Each end of a spray drone's landing runner needs a soft shoe that takes the touch-down and keeps metal off the ground. The runner is a round tube of 19.05 mm; measured from its open end, the last 175 mm are free, and then comes a leg clamp 25.4 mm across on the same axis, which must not touch the ground. A hard landing puts about 180 N on the shoe. It should go on by hand, without glue, and be replaceable in the field. Mud, water and spray chemicals are daily company; the line uses 24,000 a year.

A foam cylinder 40 mm across holds the runner's axis 20 mm up, so the clamp, with 12.7 mm of radius, clears flat ground by about 7 mm before the foam gives. That leaves 10.5 mm of foam under the tube as cushion. The bore is 17.55 mm on a 19.05 mm tube; the 1.5 mm of stretch holds the shoe without glue, and a worn one can be pulled off. It is 176 mm long: 171 mm go onto the tube, stopping 4 mm short of the clamp, and a closed end 5 mm thick covers the sawn edge and keeps mud out of the tube. Rounded ends of 3 mm tear less easily on stubble. It is foamed in a split mould round a mandrel, which gives the blind bore directly.

The model, in CadQuery:

```python
"""Skid sleeve. Foam, closed at z = 0."""

import cadquery as cq

LEG_D = 19.05
FOAM_D, FOAM_L, FOAM_END = 40, 176, 5

sleeve = (
    cq.Workplane("XY")
    .circle(FOAM_D / 2)
    .extrude(FOAM_L)
    .edges("%CIRCLE")
    .fillet(3)
    .faces(">Z")
    .workplane(origin=(0, 0, FOAM_L))
    .hole(LEG_D - 1.5, FOAM_L - FOAM_END)
)

result = sleeve
```
